This shaft drives a flat ring gear in a robot's wrist at 10.5 to 1. Its axis crosses 19 mm above the ring's seat and 8.5 mm to one side of the ring's axis. Give lengths from that ring axis.

The ring has 21 face teeth between 36 and 48 mm diameter, pitched 2.8 mm along your shaft, with 30° flanks, 1.54 mm working depth and a right-hand mate. Two angular contact bearings, 12 × 24 × 6, sit at 54 to 60 and 108 to 114. Between 29 and 53 the shaft passes a 13 mm bore, and it is fitted from the bearing end. Beyond 114 a gear 13 mm long with an 8 mm keyed bore drives it, held by an M3 screw.

Torque peaks at 0.8 N m and speed at 5,800 rpm, either way, in grease. We can't generate hypoid gears. 1,500 a year.

A ratio of 10.5 on 21 teeth means two starts. Since we can't generate a tapered hypoid, the pinion is a cylinder with a thread, which is then lapped with its ring.

The thread is 11.8 mm across, so it passes the 13 mm bore, and 10 mm long, from 14 to 24 mm, which covers the ring's teeth. Its lead angle is atan(5.6 / (π × 10.3)) = 10°, so the set does not lock itself. The flanks are slightly crowned, to keep the load off the tips.

An 8 mm neck behind the thread lies just below its root and lets the tool run out. Between the bearings the shaft thickens to 15 mm, and the shoulders locate both inner rings. The force along the shaft has a lever of only 9.3 mm about the ring's axis, the base radius of the ring's involutes. So the ring pushes back with about 0.8 × 10.5 × 0.6 / 0.0093 = 540 N, which the angular contact pair takes either way.

The 16MnCr5 shaft is turned, keywayed, case hardened, and ground on its seats.

The part in build123d (millimetres):

```python
"""J6 hypoid pinion. z runs from its tip, 14 mm from the ring's axis, toward the gear that drives it."""

import math
from typing import NamedTuple
from build123d import *

class Holes(NamedTuple):
    """Like holes in a face. Points are (y, z), (x, z) or (x, y), as the face looks along X, Y or Z."""

    face: str
    level: float
    points: list
    d: float
    depth: float
    kind: str = "drill"  # or tap, port (fine thread), ream, recess (flat floor), seat (bored H7, with a lead-in), groove (for an O-ring)


class Flat(NamedTuple):
    """A milled face or pocket: all that stands over the outline, up to a height, is cut away."""

    face: str
    level: float
    outline: list
    height: float


class Turned(NamedTuple):
    """A round piece: (diameter, z) along its outside and its inside, and the diameters that are ground."""

    outside: list
    inside: list = ()
    ground: tuple = ()
    edge: float = 0.4


class Hypoid(NamedTuple):
    """A high-ratio set: a threaded pinion, off the axis of a ring whose teeth run along involutes and so keep its pitch."""

    teeth: int
    starts: int
    pitch: float
    offset: float  # negative for a left hand
    height: float  # of the pinion's axis over the ring's seat
    base: float  # radius of the involutes' base circle
    ring_d: float
    ring_bore: float  # where the teeth end inside
    gap: float  # depth of the ring's gaps
    pinion_d: float
    tip_at: float  # the pinion's tip, from the ring's axis
    thread: float  # its length

    @property
    def module(self):
        return self.pitch / math.pi

    @property
    def top(self):
        """Of the ring's teeth."""
        return round(self.height - SHIM - self.pinion_d / 2 + HYPOID_DEPTH * self.pitch, 3)


def oblong(u0, u1, v0, v1, r=0):
    return [(u0, v0, r), (u1, v0, r), (u1, v1, r), (u0, v1, r)]


def steps(z, *lengths):
    """A stepped profile from z: each (diameter, z at which it ends)."""
    profile = []
    for d, end in lengths:
        profile += [(d, z), (d, end)]
        z = end
    return profile


PITCH = {3: 0.5, 4: 0.7, 5: 0.8, 6: 1, 8: 1.25, 10: 1.5, 12: 1.75}
TAP_DRILL = {3: 2.5, 4: 3.3, 5: 4.2, 6: 5, 8: 6.8, 10: 8.5, 12: 10.2}
KEYS = {8: (2, 1.2), 10: (3, 1.8), 12: (4, 2.5), 14: (5, 3), 19: (6, 3.5)}  # DIN 6885 by shaft: width, depth in the shaft
END_SCREWS = {8: 3, 10: 4, 12: 5}  # by shaft
PORT_PITCH = 1
GLAND = (2, 1.2)
SHIM = 0.15  # the middle thickness; each is chosen at assembly, to set a mesh or take up end play
DRILL_POINT = 140
TAP_RUN_OUT = 2.5  # pitches drilled below a thread
LEAD_IN = 0.5
SHAFT_NIP = 0.008  # a k5 seat or an m6 pin is so much over its size
CENTRE = [(0, 0)]
J6_SET = Hypoid(21, 2, 2.8, 8.5, 19, 9.32, 48, 36, 2.05, 11.8, 14, 10)
HYPOID_DEPTH, HYPOID_CLEARANCE, HYPOID_LAND = 0.55, 0.08, 0.14  # of the pitch: working depth, under the ring's tips, on the pinion's crest
PINION_FLANK = 29
PINION_CROWN = 50
J6_PINION = Turned(steps(0, (J6_SET.pinion_d, J6_SET.thread), (8, 17), (11.8, 39), (12 + SHAFT_NIP, 46), (15, 94), (12 + SHAFT_NIP, 100), (8, 112.8)), (), (12 + SHAFT_NIP, 8), 0.3)
WAYS = {"+X": (1, 0, 0), "-X": (-1, 0, 0), "+Y": (0, 1, 0), "-Y": (0, -1, 0), "+Z": (0, 0, 1), "-Z": (0, 0, -1)}


def across(axis, level):
    """The sketch plane square to an axis."""
    return {"X": Plane.YZ.offset(level), "Y": Plane.XZ.offset(-level), "Z": Plane.XY.offset(level)}[axis[-1]]


def spot(face, level, point=(0, 0), toward=None):
    """A place on a face, its z pointing out of it."""
    toward = toward or ("+Y" if face[1] == "X" else "+X")
    return Plane(across(face, level).from_local_coords(tuple(point)), x_dir=WAYS[toward], z_dir=WAYS[face]).location


def rounded_corners(outline):
    """Each corner (u, v, radius) as the start, middle and end of its arc."""
    for k, (u, v, *radius) in enumerate(outline):
        here, r = Vector(u, v), radius[0] if radius else 0
        a, b = ((Vector(*other[:2]) - here).normalized() for other in (outline[k - 1], outline[(k + 1) % len(outline)]))
        half = math.radians(a.get_angle(b)) / 2
        yield (here + a * (r / math.tan(half)), here + (a + b).normalized() * (r / math.sin(half) - r), here + b * (r / math.tan(half))) if r else (here,)


def profile(outline, plane=Plane.XY):
    """The face inside a polygon with rounded corners."""
    corners, edges = list(rounded_corners(outline)), []
    for corner, following in zip(corners, corners[1:] + corners[:1]):
        if len(corner) == 3:
            edges.append(Edge.make_three_point_arc(*corner))
        if (following[0] - corner[-1]).length > 1e-6:
            edges.append(Edge.make_line(corner[-1], following[0]))
    return plane * Face(Wire(edges))


def prism(outline, axis, start, end, taper=0, mode=Mode.ADD):
    """Extrudes an outline along an axis; with a taper it narrows toward its end."""
    way = Vector(WAYS["+" + axis]) * math.copysign(1, end - start)
    face = profile(outline, across(axis, start))
    return extrude(face if face.normal_at().dot(way) > 0 else -face, abs(end - start), taper=taper, mode=mode)


def spin(section, mode=Mode.ADD):
    """Revolves (diameter, z) points about z."""
    return revolve(profile([(d / 2, z) for d, z in section], Plane.XZ), Axis.Z, mode=mode)


def thread_of(holes):
    """Pitch and tap drill."""
    return (PORT_PITCH, holes.d - PORT_PITCH) if holes.kind == "port" else (PITCH[holes.d], TAP_DRILL[holes.d])


def ream_drill(d):
    return d - (0.2 if d < 13 else 0.25)


def hole_section(holes):
    """(diameter, z) round one hole, below its face."""
    d, depth = holes.d, holes.depth
    point = math.tan(math.radians(90 - DRILL_POINT / 2)) / 2
    if holes.kind == "groove":
        return [(d - 2 * GLAND[0], 0), (d, 0), (d, -depth), (d - 2 * GLAND[0], -depth)]
    if holes.kind in ("tap", "port"):
        pitch, core = thread_of(holes)
        floor = depth + TAP_RUN_OUT * pitch
        return [(0, 0), (d, 0), (d, -depth), (core, -depth), (core, -floor), (0, -floor - core * point)]
    if holes.kind == "ream":
        core = ream_drill(d)
        return [(0, 0), (d, 0), (d, -depth), (core, -depth), (core, -depth - 1), (0, -depth - 1 - core * point)]
    if holes.kind == "seat":
        return [(0, 0), (d + 2 * LEAD_IN, 0), (d, -LEAD_IN), (d, -depth), (0, -depth)]
    return [(0, 0), (d, 0), (d, -depth), (0, -depth - d * point * (holes.kind == "drill"))]


def machine(cuts):
    """Cuts flats and holes out of the piece that is being built."""
    for cut in cuts:
        if isinstance(cut, Flat):
            prism(cut.outline, cut.face[1], cut.level, cut.level + cut.height * int(cut.face[0] + "1"), mode=Mode.SUBTRACT)
        else:
            hole = spin(hole_section(cut), Mode.PRIVATE)
            add([spot(cut.face, cut.level, point) * hole for point in cut.points], mode=Mode.SUBTRACT)


def turned_section(piece):
    """(diameter, z) round a turned piece, up its outside and down its inside, with square edges chamfered."""
    ends = [(0, piece.outside[0][1]), (0, piece.outside[-1][1])]
    ring = [Vector(d / 2, z) for d, z in [*piece.outside, *(piece.inside or ends)[::-1]]]
    section = []
    for k, here in enumerate(ring):
        a, b = here - ring[k - 1], ring[(k + 1) % len(ring)] - here
        if here.X > 0 and a.cross(b).Z > 0 and abs(a.dot(b)) < 1e-6 and min(a.length, b.length) > 2.2 * piece.edge > 0:
            section += [here - a.normalized() * piece.edge, here + b.normalized() * piece.edge]
        else:
            section.append(here)
    return [(round(2 * p.X, 4), round(p.Y, 4)) for p in section]


def key_length(seat):
    return min(2 * ((seat - 1.5) // 2), 10) if seat < 15 else 2 * ((seat - 5) // 2)


def end_features(shaft, bearing_width=0):
    """The keyway in a shaft's last step, beyond any bearing there, and the tapped hole for the screw that holds its gear."""
    (seat, start), (_, end) = shaft.outside[-2:]
    d = round(seat)
    return [key_seat(d, start + bearing_width, end), Holes("+Z", end, CENTRE, END_SCREWS[d], 8.5 if d < 12 else 11, "tap")]


def key_seat(d, start, end):
    (width, depth), middle, half = KEYS[d], (start + end) / 2, key_length(end - start) / 2
    return Flat("+X", d / 2 - depth, oblong(-width / 2, width / 2, middle - half, middle + half, width / 2), depth)


def thread_depth(gears):
    return (HYPOID_DEPTH + HYPOID_CLEARANCE) * gears.pitch


def half_groove(gears, down):
    """Half the width of a pinion's groove, so far below the crest."""
    angle = math.radians(PINION_FLANK)
    crown = down * (HYPOID_DEPTH * gears.pitch - down) / (2 * PINION_CROWN * math.cos(angle) ** 3)
    return (1 - HYPOID_LAND) * gears.pitch / 2 - down * math.tan(angle) - crown


def cut_pinion_thread(gears):
    """A crest lies on +x at the tip."""
    p, lead, r, depth = gears.pitch, gears.pitch * gears.starts, gears.pinion_d / 2, thread_depth(gears)
    flanks = [Edge.make_three_point_arc(*((r - down, 0, side * half_groove(gears, down)) for down in (-0.2, depth / 2, depth))) for side in (1, -1)]
    section = Face(Wire([*flanks, *(Edge.make_line(flanks[0] @ end, flanks[1] @ end) for end in (0, 1))]))
    turn = Solid.sweep(section, Edge.make_helix(lead, lead, r, lefthand=gears.offset < 0), is_frenet=True)
    for k in range(-gears.starts - 1, math.ceil(gears.thread / p) + 1):
        add(Pos(0, 0, (k + 0.5) * p) * turn, mode=Mode.SUBTRACT)


blank = J6_PINION
gears = J6_SET

with BuildPart() as head:
    spin([(0, 0), *(p for p in turned_section(blank) if p[0] and p[1] <= gears.thread), (0, gears.thread)])
    cut_pinion_thread(gears)
with BuildPart() as pinion:
    spin([(0, gears.thread), blank.outside[2], *(p for p in turned_section(blank) if p[1] > gears.thread)])
    machine(end_features(blank))
    add(head.part)

result = pinion.part
```
